The tilting housing at a robot's wrist hangs between two cheeks: a reducer holds one side, and this journal supports the other. Its datum is the floor of an 80.06 mm recess, 4 mm deep, in the aluminium housing, round a 52 mm hole through which a motor's two leads come out. On the journal run a shaft seal 80 × 100 × 10 mm, from 9 to 19 mm, and an 80 × 110 × 16 mm ball bearing, whose outer face lies at 36 mm. It is put in from outside through the cheek, sees up to 14 kN sideways when the forearm jerks, and is needed 150 times a year.

The journal must be hollow for the leads and fitted from outside, so it is a turned C45 sleeve that is screwed on, not part of the casting. A steel surface also suits the seal's lip.

Its outside is 80.01 mm over the whole 36 mm. One diameter enters the recess, carries the seal and takes a light press of the bearing. A lip, 90 mm across and 3 mm thick, keeps the bearing's inner ring on. The bore is 52 mm, like the housing's hole.

Six M6 screws on a 66 mm circle hold it. The 14 kN act 28 mm out and bend the ring with 9.5 N/mm². Screws of class 12.9 press the joint with about 27 N/mm², so it does not open, and the recess takes the side force.

The 9 mm deep counterbores leave only 1.5 mm of wall under part of the bearing's seat. That is the price of a wide bore.

The model, in CadQuery:

```python
"""Tilt trunnion."""

import cadquery as cq

CLEAR = {3: 3.2, 4: 4.5, 5: 5.5, 6: 6.6, 8: 9, 10: 11, 12: 13.5, 16: 17.5, 20: 22, 24: 26}
SINK = {5: 9.5, 6: 11, 8: 15, 10: 18, 12: 20, 16: 26, 20: 34}
PILOT_DEEP = 4
CHEEK_BEARING = (80, 110, 16)  # 61916 of clearance C4, as both rings are pressed
LEFT_FLOOR = 130
TILT_HALF = 98
TRUNNION_BORE = 52

TRUNNION_LONG = LEFT_FLOOR - TILT_HALF + PILOT_DEEP

result = (
    cq.Workplane("XY")
    .circle(CHEEK_BEARING[0] / 2 + 0.005)
    .extrude(TRUNNION_LONG)
    .faces("<Z")
    .edges()
    .chamfer(1.5)
    .faces(">Z")
    .workplane()
    .circle(45)
    .extrude(3)
    .faces(">Z")
    .edges()
    .chamfer(1)
    .faces(">Z")
    .workplane()
    .hole(TRUNNION_BORE)
    .edges("%CIRCLE")
    .edges(cq.selectors.RadiusNthSelector(0))
    .chamfer(1)
)

# A bolt circle whose holes straddle the x axis.
result = (
    result.faces(">Z")
    .workplane(origin=(0, 0, 0))
    .polarArray(66 / 2, 30, 360, 6)
    .cboreHole(CLEAR[6], SINK[6], 9)
)
```
